One sliding rack must turn three pinions together inside a gripper, so that its jaws stay in step.

The pinions sit 120° apart with their axes in one plane, our datum, 18.5 mm from the centre line. Each has 17 teeth, module 1, 20°, thinned by 0.05 mm, and is 8.8 mm wide; allow 0.1 mm backlash in the mesh. All three stand in the same phase. With the gripper closed, the middle of a rack tooth lies on the datum plane. From there the rack moves 10 mm forward.

It runs in a 22 H7 hard anodised bore, whose floor is 13.5 mm behind the datum. A piston rod pushes and pulls it: closed, the rod's end is 8.1 mm behind the datum. The end is a tang, 7.8 mm across its flats, 10.8 mm round and 3 long, chamfered 0.8 mm round its end face, with an M4 thread 9 deep. The fastening must be reached from the front and may not stand proud. Each mesh carries up to 107 N. We make 1,000 a year.

The pitch line has to lie 18.5 − 8.5 = 10 mm from the centre, just inside a 22 mm round. That lets the rack be a turned bar that guides itself in the bore on three lands between its tooth rows.

Each row has four teeth. They span 9.4 mm, and the flanks of the end teeth cover the rest of the 10 mm stroke. The rack is only 11.8 mm long and keeps 2.9 mm from the bore's floor. All rows are cut from one datum, since a phase error would put one jaw off centre.

16MnCr5 is case hardened for the teeth and lands, and the lands are then ground to 21.97 mm.

At the rear, an 11.5 × 8 mm socket, 2.5 deep, takes the tang. At the front, a 9 mm counterbore, 4.5 deep, sinks the 4 mm head of an M4 cap screw. Both floors have 0.75 mm corner radii against quench cracks.

CAD program (CadQuery, mm):

```python
"""Rack. A round rack with three rows of teeth in one phase; its front end is z = 0."""

import math
import cadquery as cq

JAW_ANGLES = (0, 120, 240)
EDGE = 0.5  # chamfer on turned edges
SMALL_EDGE = 0.3
SCREW_HOLE_D = 4.5
MODULE = 1
TEETH = 17
PRESSURE_ANGLE = 20
BACKLASH = 0.05  # taken off each tooth
ADDENDUM = MODULE
DEDENDUM = 1.25 * MODULE
TOOTH_ROOT = 0.3 * MODULE
TOOTH_PITCH = math.pi * MODULE
PITCH_R = MODULE * TEETH / 2
RACK_TEETH = 4  # in each row: they cover the stroke, yet leave the pinions while the jaws' own teeth are still in mesh, so that the rack can go in after the jaws
END_TOOTH = 1.2  # from the end of a rack to the middle of its first tooth
SHAFT_R = 18.5  # from the centre line to each pinion shaft
RACK_BORE = 22  # guides the rack right at its meshes
RACK_PITCH_R = SHAFT_R - PITCH_R
RACK_D = RACK_BORE - 0.03
RACK_L = 2 * END_TOOTH + (RACK_TEETH - 1) * TOOTH_PITCH
SOCKET_L, SOCKET_W, SOCKET_CORNER, SOCKET_DEPTH = 11.5, 8, 2.1, 2.5
RACK_CBORE_D, RACK_CBORE_DEPTH = 9, 4.5
RACK_ROOT = 0.75  # radius in both floors, against quench cracks


def rack_gaps(count):
    """A row of tooth gaps along +x from a rack's end, with the pitch line on y = 0 and the tips toward +y."""
    slope = math.tan(math.radians(PRESSURE_ANGLE))
    half = (TOOTH_PITCH / 2 + BACKLASH) / 2
    root, mouth = half - DEDENDUM * slope, half + 1.5 * ADDENDUM * slope
    return (
        cq.Sketch()
        .push([(END_TOOTH + (k - 0.5) * TOOTH_PITCH, 0) for k in range(count)])
        .polygon([(-root, -DEDENDUM), (root, -DEDENDUM), (mouth, 1.5 * ADDENDUM), (-mouth, 1.5 * ADDENDUM), (-root, -DEDENDUM)])
        .reset()
        .vertices("<Y")
        .fillet(TOOTH_ROOT)
        .reset()
    )


rack = (
    cq.Workplane("XY")
    .circle(RACK_D / 2)
    .extrude(-RACK_L)
    .edges("%CIRCLE")
    .chamfer(EDGE)
    .faces(">Z")
    .workplane(origin=(0, 0, 0))
    .cboreHole(SCREW_HOLE_D, RACK_CBORE_D, RACK_CBORE_DEPTH)
)
rack = rack.faces(">Z").edges(cq.selectors.RadiusNthSelector(0)).chamfer(SMALL_EDGE)
rack = rack.faces("|Z").faces(">Z[-2]").edges(cq.selectors.RadiusNthSelector(-1)).fillet(RACK_ROOT)

socket = (
    cq.Workplane("XY", origin=(0, 0, -RACK_L))
    .rect(SOCKET_L, SOCKET_W)
    .extrude(SOCKET_DEPTH)
    .edges("|Z")
    .fillet(SOCKET_CORNER)
    .edges(">Z")
    .fillet(RACK_ROOT)
)
rack = rack.cut(socket)

row = (
    cq.Workplane(cq.Plane(origin=(RACK_PITCH_R, 0, 0), xDir=(0, 0, -1), normal=(0, -1, 0)))
    .placeSketch(rack_gaps(RACK_TEETH + 1))
    .extrude(RACK_D / 2, both=True)
)
for angle in JAW_ANGLES:
    rack = rack.cut(row.rotate((0, 0, 0), (0, 0, 1), angle))

result = rack
```
